A swinging door covers three status lights on an electrical module. Fill the door's light holes with a part that carries the light through and looks dark when the lights are off.

Measure from the flat seat on the door's inner side:
- The holes are upright slots, 5.6 x 3.8, in a column at 7.2 pitch. The door's curved outer face is 3.6 to 4.3 ahead of the seat across them.
- The seat is 23.4 long, with 3.2 free on either side of the column's middle.
- With the door shut, 2 mm light rods end 3.7 behind the seat, in line with the holes. The door must swing without touching them.

It goes in from behind and must not stand out in front. Indoors; 20,000 a year.

Three separate windows would be fiddly to fit, so one smoked PC moulding fills all the holes. A polished tool keeps the light's path clear.

The studs sit on a strip 22.4 x 4.8 and 1.5 thick, which rests on the door's seat and offers an area for glue. Each stud is 5.4 x 3.6, leaving 0.1 all round in its hole. It is 3.5 long: just below the outer face at its lowest edge, so nothing protrudes.

Behind the strip, round studs reach back toward the light rods. They end 3.0 behind the seat, which leaves 0.7 for the door to close without contact. Their ends are 3.2 across and cover the 2 mm rods with 0.6 to spare all round, enough for some misalignment of the door.

CAD program (build123d, mm):

```python
"""Door lens. Three studs that carry the light through the door, on a strip that seats behind it; y = 0 is the strip's front."""

from build123d import *

RIB_DRAFT = 0.6
LIGHTS_Z = [167.5 + 7.2 * k for k in range(3)]
LIGHT_HOLE = (5.6, 3.8)
LENS_T = 1.5
LENS_END = 4


def at_y(y):
    """Sketches are (x, z), and its normal points to the front."""
    return Plane.XZ.offset(-y)


def span(u0, u1, v0, v1, radius=0, mode=Mode.ADD):
    """A rectangle between bounds, in the open sketch."""
    with Locations(((u0 + u1) / 2, (v0 + v1) / 2)):
        RectangleRounded(u1 - u0, v1 - v0, radius, mode=mode) if radius else Rectangle(u1 - u0, v1 - v0, mode=mode)


def discs(plane, centres, d):
    with BuildSketch(plane) as sketch:
        with Locations(*centres):
            Circle(d / 2)
    return sketch.sketch


with BuildPart() as lens:
    with BuildSketch(at_y(0)):
        span(-2.4, 2.4, LIGHTS_Z[0] - LENS_END, LIGHTS_Z[2] + LENS_END, 1)
    extrude(amount=-LENS_T)
    with BuildSketch(at_y(0)), Locations(*[(0, z) for z in LIGHTS_Z]):
        SlotOverall(LIGHT_HOLE[0] - 0.2, LIGHT_HOLE[1] - 0.2, rotation=90)
    extrude(amount=3.5, taper=RIB_DRAFT)
    extrude(discs(at_y(LENS_T), [(0, z) for z in LIGHTS_Z], 3.4), -1.5, taper=3)  # they reach back to the light pipe

result = lens.part
```
